This is the middle band of a steering servo's case. It cools the motor and locates it. Origin: case centre, lower face; x runs towards the lead.

- Outside 40 x 20 mm, flush with a cover at each end; band 16 mm high.
- Motor can 17 mm across, axis at x = -9.25, from z = -5.1 to 12.9. It loses 3.3 W running and 27 W for 1.5 s.
- Circuit board, x = 0.4 to 18.5, y = ±8.5, its top face against a stop at z = 2.8. A potentiometer 11 mm square hangs above it at x = 10.
- Gear deck: tray 37.3 x 17.3 mm, corners cut along |x| + |y| = 22.15, underside at z = 12.9. It must not touch the sides. Its corner flange rests at z = 15.2.
- Gaskets 39 x 19 mm outside, 0.5 wide, 1.1 high, against covers at z = 0 and 16.1; squeeze 15 to 30 percent.
- Four 2 mm screws pass at (±17.7, ±7.6).
- 200,000 a year, splash-proof, visible.

The motor's heat calls for metal, and the openings run straight through, so I extrude 6063-T6, saw it, mill it from both ends and anodise it. A die holds an opening of the motor's size only to some 0.2 mm either way, so the motor bore is extruded at 16.3 mm and bored to size in the mill.

The motor bore is 17.1 mm: 0.05 mm all round locates the can and keeps the air gap small. It leaves 1.45 mm of wall at the sides. A web of 1.1 mm, thinned to 0.9 mm beside the board, parts the bore from the bay for board and potentiometer.

On three sides the bay is 0.5 mm smaller than the board's recess. That leaves a ledge at z = 2.8 for the board to bear on. The deck's recess is 37.6 x 17.6 mm, 0.15 mm clear on each side, so the motor bore, not the recess, places the deck.

Each end has a rebate 0.8 mm deep behind a 0.45 mm lip. The upper floor is also the flange's seat. With the covers at their heights, the gaskets are squeezed by 0.3 mm below and 0.2 mm above, 27 and 18 percent. Screw holes are 2.3 mm.

CAD program (CadQuery, mm):

```python
"""Middle case. Z counts from the servo's bottom face, so the band's lower face, z = 0 in the brief, is at BAND_Z0 = 7.5."""

import math
import cadquery as cq

CASE_L = 40
CASE_W = 20
BAND_R = 1
BAND_Z0, BAND_Z1 = 7.5, 23.5
OUT_X = 10
SCREW_X, SCREW_Y = 17.7, 7.6
SCREW_HOLE_D = 2.3
RECESS_L, RECESS_W, RECESS_CORNER, RECESS_R = 37.4, 17.4, 22.2, 2
LEDGE, BAY_R, BOARD_RECESS_X, DECK_RECESS_Z = 0.5, 1, 0.2, 20.2
MOTOR_BORE_D, MOTOR_WEB = 17.1, 1.1  # the bore cools the motor and places the deck, which is free in its recess
REBATE_LIP, REBATE_H, REBATE_R = 0.45, 0.8, 1.6
WHEEL_1_MODULE, MOTOR_PINION_TEETH, WHEEL_1_TEETH = 0.3, 9, 46
OUT_WHEEL_MODULE, PINION_3_TEETH, OUT_WHEEL_TEETH = 0.5, 11, 33
CENTRE_X = OUT_X - OUT_WHEEL_MODULE * (OUT_WHEEL_TEETH + PINION_3_TEETH) / 2
MOTOR_X = CENTRE_X - WHEEL_1_MODULE * (WHEEL_1_TEETH + MOTOR_PINION_TEETH) / 2
DECK_L, DECK_W, DECK_CORNER, DECK_R = 37.3, 17.3, 22.15, 1.85
DECK_PLAY = 0.15
BOARD_Z = 9.5
BOARD_T = 0.8
SCREW_PLACES = [(i * SCREW_X, j * SCREW_Y) for i in (1, -1) for j in (1, -1)]


def level(z):
    return cq.Workplane("XY", origin=(0, 0, z))


def octagon_points(length, width, corner, inset=0, x_from=None):
    """A rectangle whose corners are cut off along |x| + |y| = corner, to pass the case screws; x_from ends it square there."""
    a, b, c = length / 2 - inset, width / 2 - inset, corner - inset * math.sqrt(2)
    lead_end = [(c - b, -b), (a, a - c), (a, c - a), (c - b, b)]
    return lead_end + ([(-x, -y) for x, y in lead_end] if x_from is None else [(x_from + inset, b), (x_from + inset, -b)])


def octagon(z0, z1, length, width, corner, radius, inset=0, x_from=None):
    points = octagon_points(length, width, corner, inset, x_from)
    return level(z0).polyline(points).close().extrude(z1 - z0).edges("|Z").fillet(radius)


def rounded_block(z0, z1, length, width, radius):
    return level(z0).rect(length, width).extrude(z1 - z0).edges("|Z").fillet(radius)


def rebate(z):
    return rounded_block(z, z + REBATE_H, CASE_L - 2 * REBATE_LIP, CASE_W - 2 * REBATE_LIP, REBATE_R)


def motor_cylinder(radius):
    return level(BAND_Z0).moveTo(MOTOR_X, 0).circle(radius).extrude(BAND_Z1 - BAND_Z0)


def bay():
    """The extruded opening for potentiometer and board."""
    return (
        octagon(BAND_Z0, BAND_Z1, RECESS_L, RECESS_W, RECESS_CORNER, RECESS_R - LEDGE, LEDGE, x_from=MOTOR_X)
        .cut(motor_cylinder(MOTOR_BORE_D / 2 + MOTOR_WEB))
        .edges("|Z")
        .edges("<X")
        .fillet(BAY_R)
    )


def deck_recess():
    return octagon(DECK_RECESS_Z, BAND_Z1, DECK_L, DECK_W, DECK_CORNER, DECK_R + DECK_PLAY, -DECK_PLAY)


def board_recess():
    return octagon(BAND_Z0, BOARD_Z + BOARD_T, RECESS_L, RECESS_W, RECESS_CORNER, RECESS_R, x_from=BOARD_RECESS_X)


screw_holes = level(BAND_Z0).pushPoints(SCREW_PLACES).circle(SCREW_HOLE_D / 2).extrude(BAND_Z1 - BAND_Z0)

part = (
    rounded_block(BAND_Z0, BAND_Z1, CASE_L, CASE_W, BAND_R)
    .cut(bay())
    .cut(motor_cylinder(MOTOR_BORE_D / 2))
    .cut(screw_holes)
)
for z in (BAND_Z0, BAND_Z1 - REBATE_H):
    part = part.cut(rebate(z))

result = part.cut(deck_recess()).cut(board_recess())
```
